Between the seat of a child's camping chair and the band that supports the shoulders there is a gap that a child could slip through; this part closes it and supports the lower back. The seat is flat cloth, 374 mm wide, its upper face 501 mm above the ground, with an 11 mm binding folded over each side edge. The band is cloth too. Its lower edge, with a 12 mm hem, is 708 mm above the ground and about 23 mm further back than the line where this part meets the seat. Two posts stand with their inner faces 380 mm apart. The part must fold away with the seat, stand wet and food, and hold a belt that is sewn on behind. Its side and top edges will be bound with tape. One per chair, 20,000 a year.

It has to fold with the seat, so it is cloth: the same coated polyester, 0.5 mm thick. A steel-rule die cuts the curved outline in one stroke.

Seat and band are offset by 23 mm over about 206 mm of height, and the panel passes just behind the band's hem, so it leans back by 7°. It is 219 mm high along that slope. That passes the band's lower edge by about 11 mm, so the bound top edge can be sewn onto the 12 mm hem.

At the bottom it is 374 mm wide, like the seat. The sides curve in to 272 mm and widen slightly to 282 mm at the top, inside the posts all the way.

Along the bottom, a 15 mm lap folds onto the seat for the seam. The lap is only 351 mm wide, so it ends short of the seat's side bindings and the needle doesn't have to go through a thick stack. The sides and top are left plain for their tape.

The part in CadQuery (millimetres):

```python
"""Lower back."""

from math import cos, radians, sin
import cadquery as cq

SPAN = 400  # between leg axes, in width and in depth
TUBE_D = 20
COLLAR_TOP = 499
CLOTH = 0.5
TAPE = 0.5
BINDING_W = 11
LAP = 15
STITCH_GAP = 0.05
HEM_R = 1.5 * CLOTH
STRAP_T = 1.5
SEAT_Z = COLLAR_TOP + STRAP_T + CLOTH  # its upper face
SEAT_HALF = 187
BAND_LOW = 708
BACK_LEAN = 7
BACK_EDGE = [(SEAT_HALF, 0), (179, 34), (162, 68), (150, 100), (142, 136), (136, 172), (141, 219)]  # half width, height

SEAT_HEM_HALF = SEAT_HALF - BINDING_W - CLOTH
POCKET_R = (TUBE_D + CLOTH) / 2 + STITCH_GAP
BAND_Y = SPAN / 2 - POCKET_R
BACK_UP = cq.Vector(0, sin(radians(BACK_LEAN)), cos(radians(BACK_LEAN)))
BACK_Z = SEAT_Z + CLOTH / 2 + HEM_R * (1 + BACK_UP.y)
BACK_FOOT = cq.Vector(0, BAND_Y + HEM_R + (HEM_R + CLOTH + TAPE - (BAND_LOW - BACK_Z) * BACK_UP.y) / BACK_UP.z, BACK_Z)
BACK_PLANE = cq.Plane(origin=BACK_FOOT, xDir=BACK_UP, normal=(1, 0, 0))
BACK_FACE = cq.Plane(origin=BACK_FOOT, xDir=(1, 0, 0), normal=BACK_PLANE.yDir)


def back_panel():
    """The lower back above the seat."""
    return (
        cq.Workplane(BACK_FACE)
        .moveTo(0, 0)
        .lineTo(*BACK_EDGE[0])
        .spline(BACK_EDGE[1:], includeCurrent=True)
        .lineTo(0, BACK_EDGE[-1][1])
        .mirrorY()
        .extrude(CLOTH / 2, both=True)
    )


def back_hem():
    """The hem, folded from the foot of the panel to lie flat on the seat."""
    turn = 90 + BACK_LEAN
    outer = HEM_R + CLOTH / 2
    inner = HEM_R - CLOTH / 2

    def on_fold(radius, angle):
        return (-radius * sin(radians(angle)), radius * cos(radians(angle)) - HEM_R)

    return (
        cq.Workplane(BACK_PLANE)
        .moveTo(*on_fold(outer, 0))
        .threePointArc(on_fold(outer, turn / 2), on_fold(outer, turn))
        .polarLine(LAP, turn + 180)
        .polarLine(CLOTH, BACK_LEAN)
        .lineTo(*on_fold(inner, turn))
        .threePointArc(on_fold(inner, turn / 2), on_fold(inner, 0))
        .close()
        .extrude(SEAT_HEM_HALF, both=True)
    )


result = back_panel().union(back_hem())
```
